The back of the cabinet needs a fixed frame behind which the electronics can be serviced. A removable 1.2 mm panel with a fan, 1.7 kg together, lies on its rear face and reaches from height 65 to the roof.

Coordinates are from the centre line and the bench, in mm, with x to the right as seen from the cabinet's front.
- Steel walls to join: x ±201.8 up to height 285, then 23° inward; roof at 562.8, or 561.6 left of x -70.
- At the foot the walls bend inward, inside radius 10, into flanges with their top at height 17.2.
- The floor plate ends in tabs 20 x 1.5 at x ±100, heights 17.2 to 18.7.
- Snap-in mains inlet at (120, 42): body 27.5 x 31, flange 31 x 35.
- Snap-in USB socket at (-120, 42): body 16 x 15, flange 20 x 19.
- Aerial with M8 stud at (-160, 44).
- Keep x ±160 clear from height 85 to 285, and above that the computer, 85 x 56, at (-70, 330), the power supply, 82 x 99 with ears 14 high and 102 across at mid-height, at (90, 345), an earth stud at (-160, 320) and the fan, 80 square, at (0, 450).

We build 250 a year. The connectors must stay wired when the panel comes off.

Connectors that stay wired belong on the fixed frame, so its lower rail is 61 mm high and holds inlet, socket and aerial. The panel covers only the top 13 mm of that rail.

Above it, one opening runs from height 78 to 547 and is 372 mm wide between the upright jambs. It clears the electronics and the fan.

The jambs are 15.8 mm wide. That leaves room for clinch nuts with 6.3 mm bodies in 4.2 mm holes, eight in all, so the panel comes off with M3 screws and no loose nuts.

The frame is flat 1.5 mm DC01, laser cut, with no bends. Its edge follows the walls and the step under the roof, ready for stitch welds, and it is coated after welding. Two notches in the lower edge fit over the floor's tabs and locate it.

The holes for inlet and USB socket are 0.3 mm larger than the bodies each way, 27.8 x 31.3 and 16.3 x 15.3. The coat narrows them by 0.1 to 0.2 mm, so in holes as large as the bodies the units would jam; here 0.1 to 0.2 mm of play is left.

The model, in OpenSCAD:

```openscad
// Rear frame, lying on its rear face and seen from the cabinet's front; y is the height above the bench.

$fn = 96;
eps = 0.01;

sheet = 1.2;
plate = 1.5;
clinch3 = 4.2;
tab_slot = [20.2, 1.5];
tabs = [-100, 100];
half = 203;
bottom = 16;
shoulder = 285;
roof = 564;
lean = 23;
foot_r = 10;
floor = bottom + sheet + plate;
jamb = 17;
weld_lap = 14;
roof_lap_x = -70;
rail = 78;
inlet_at = [120, 42];
inlet_hole = [27.8, 31.3];  // this and usb_hole: the body and 0.3 for coat and play
usb_at = [-120, 42];
usb_hole = [16.3, 15.3];
aerial_at = [-160, 44];
aerial_stud = 8;

// Half the width at a height.
function edge_x(height) = half - max(height - shoulder, 0) * tan(lean);

panel_screws = [
    for (s = [-1, 1])
        for (p = [[half - 10, 90], [half - 10, 270], [edge_x(420) - 11, 420], [60, roof - 10]])
            [s * p[0], p[1]]
];

function unit(v) = v / norm(v);

// Centre of the arc of radius r that rounds corner p between its neighbours a and b.
function arc_centre(a, p, b, r) =
    let (u = unit(a - p), v = unit(b - p))
    p + unit(u + v) * r / sin(acos(u * v) / 2);

// A convex polygon of [x, y, corner radius], drawn in by an inset smaller than the radii.
module rounded(corners, inset = 0) {
    n = len(corners);
    points = [for (c = corners) [c[0], c[1]]];
    hull()
        for (i = [0 : n - 1])
            translate(arc_centre(points[(i + n - 1) % n], points[i], points[(i + 1) % n], corners[i][2]))
                circle(r = corners[i][2] - inset);
}

// The same from its right half.
module mirrored(corners, inset = 0) {
    n = len(corners);
    rounded(concat(corners, [for (i = [n - 1 : -1 : 0]) [-corners[i][0], corners[i][1], corners[i][2]]]), inset);
}

// The cabinet's outline between two heights.
module gable(low, high, low_r, high_r, inset, knee_r) {
    knee = low < shoulder && shoulder < high ? [[half, shoulder, knee_r]] : [];
    mirrored(concat([[edge_x(low), low, low_r]], knee, [[edge_x(high), high, high_r]]), inset);
}

// An opening between two heights that leaves a margin at the sides.
module opening(low, high, margin, radius = 3) {
    r = margin + radius;
    gable(low - margin, high + margin, r, r, margin, r);
}

module under(top) {
    gable(bottom, top, foot_r + sheet, 2 * sheet, sheet, 2 * sheet);
}

// What fits between the side walls, and under the roof's lap.
module inside() {
    difference() {
        under(roof);
        cutout([roof_lap_x - weld_lap, roof], [2 * weld_lap + 1, weld_lap]);
    }
    under(roof - sheet);
}

module holes(d, places) {
    for (p = places)
        translate(p)
            circle(d = d);
}

module cutout(at, size) {
    translate(at)
        square(size, center = true);
}

// Slots that open through the lower edge.
module tab_slots(level) {
    for (x = tabs)
        translate([x - tab_slot[0] / 2, level - tab_slot[1] / 2 - eps])
            square([tab_slot[0], tab_slot[1] + eps]);
}

linear_extrude(height = plate)
    difference() {
        inside();
        opening(rail, roof - jamb, jamb);
        holes(clinch3, panel_screws);
        cutout(inlet_at, inlet_hole);
        cutout(usb_at, usb_hole);
        holes(aerial_stud + 0.4, [aerial_at]);
        tab_slots(floor - plate / 2);
    }
```
